Each of a robot's four coil springs needs a seat at both ends, and one part should serve top and bottom.

- Spring: 41 mm outside, 4.5 mm wire, closed ends, 8.6 N/mm, 165 mm free. It works between 82 and 164 mm long and must not wander when nearly slack.
- Lower seat: stands on a 36 mm round spacer and is held by an M8 socket screw, whose head is 13 mm across and 8 mm high.
- Upper seat: hangs under a 40 mm wide rail, held by the 30 mm long M8 stud of a rubber bump stop. The stop's base is 22 mm across, and the stud must enter the rail's nut by about 10 mm.
- The bump stop can press on the lower seat with 2 kN; no screw head may stand above the face that it meets.
- Mud and water; 240 a year.

At 164 mm the spring presses with only 8.6 N, so friction can't hold it in place. A spigot does: 31.5 mm across in the spring's 32 mm bore, and 14 mm long, about three wires deep. The spring stands on a flange 42 mm across and 6 mm thick, which covers its full 41 mm.

The total height of 20 mm leaves 10 mm of the bump stop's stud for the nut. A recess 14 mm across and 9 mm deep hides the lower screw's head 1 mm below the face, with 11 mm of metal under it. In the upper seat the bump stop's 22 mm base covers the same recess.

The shape is round throughout, so it is turned from 6061-T6 bar with a 9 mm hole through it, and anodised.

The model, in CadQuery:

```python
"""Spring seat."""

import cadquery as cq

CLEAR = {2.5: 2.9, 3: 3.4, 4: 4.5, 5: 5.5, 6: 6.6, 8: 9, 10: 10.5}
SEAT_D, SEAT_T, SEAT_SPIGOT, SEAT_H, SEAT_SINK, SEAT_POCKET = 42, 6, 31.5, 20, 9, 14


def make_spring_seat():
    flange = (
        cq.Workplane("XY")
        .circle(SEAT_D / 2)
        .extrude(SEAT_T)
        .faces("<Z")
        .edges()
        .chamfer(0.5)
        .faces(">Z")
        .edges()
        .chamfer(0.3)
    )
    spigot = (
        cq.Workplane("XY")
        .circle(SEAT_SPIGOT / 2)
        .extrude(SEAT_H)
        .faces(">Z")
        .edges()
        .chamfer(1.5)
    )
    return (
        flange.union(spigot)
        .faces(">Z")
        .workplane(origin=(0, 0, SEAT_H))
        .cboreHole(CLEAR[8], SEAT_POCKET, SEAT_SINK)
    )


result = make_spring_seat()
```
